- Holds a small item by a thin cord loop, beside the screen of a greenhouse terminal.
- It stands level on a 3 mm stainless plate with an 8.2 mm hole. Datum: the plate's front face. The back of the plate must stay flat.
- Load: 20 N hung from the loop. The loop must not slide off when the terminal is pushed over rough ground.
- A roof overhangs the plate's face by about 80 mm; the peg must stay well behind that edge.
- People reach past it all day. Damp, with fertiliser.
- Needed: 60 a year.

A loop stays put if it drops into a groove, so the peg is a plain round bar with a neck. The neck is 4 mm wide and 10 mm in diameter, cut into a 13 mm bar, with its middle 14 mm from the tip.

The peg projects 58 mm from the plate, leaving over 20 mm to the roof's edge. Its nose is rounded to 4 mm for passing hands.

It is turned from 304 bar, since every feature is round, and 304 can be welded to the plate and left bare. At the back, an 8 mm spigot exactly 3 mm long fills the plate's hole. A 0.5 mm chamfer leaves a groove for the weld, which is dressed flush.

The spigot is the thinnest section: 20 N x 44 mm on 50 mm³ gives 17.5 MPa, far below yield.

CAD program (FreeCAD, mm):

```python
"""Peg. Its shoulder on z = 0."""

import math

import FreeCAD as App
import Part
from FreeCAD import Vector

PEG_D = 13
PEG_L = 58
PEG_NOSE_R = 4
PEG_NECK_D, PEG_NECK_W, PEG_NECK_AT = 10, 4, 14  # the groove's middle, from the tip
DIAMOND_T = 3
PEG_SPIGOT, PEG_SPIGOT_L, PEG_CHAMFER = 8, DIAMOND_T, 0.5  # plug-welded and dressed flush

neck_z = PEG_L - PEG_NECK_AT
nose_x, nose_z = PEG_D / 2 - PEG_NOSE_R, PEG_L - PEG_NOSE_R
nose_mid = PEG_NOSE_R * math.sqrt(0.5)

# half profile on the XZ plane, from the nose's flat round to its arc
points = [
    Vector(nose_x, 0, PEG_L),
    Vector(0, 0, PEG_L),
    Vector(0, 0, -PEG_SPIGOT_L),
    Vector(PEG_SPIGOT / 2 - PEG_CHAMFER, 0, -PEG_SPIGOT_L),
    Vector(PEG_SPIGOT / 2, 0, -PEG_SPIGOT_L + PEG_CHAMFER),
    Vector(PEG_SPIGOT / 2, 0, 0),
    Vector(PEG_D / 2, 0, 0),
    Vector(PEG_D / 2, 0, neck_z - PEG_NECK_W / 2),
    Vector(PEG_NECK_D / 2, 0, neck_z - PEG_NECK_W / 2),
    Vector(PEG_NECK_D / 2, 0, neck_z + PEG_NECK_W / 2),
    Vector(PEG_D / 2, 0, neck_z + PEG_NECK_W / 2),
    Vector(PEG_D / 2, 0, nose_z),
]
nose = Part.Arc(points[-1], Vector(nose_x + nose_mid, 0, nose_z + nose_mid), points[0]).toShape()
half = Part.Face(Part.Wire(Part.makePolygon(points).Edges + [nose]))
peg = half.revolve(Vector(0, 0, 0), Vector(0, 0, 1), 360)

result = peg
Part.show(result)
```
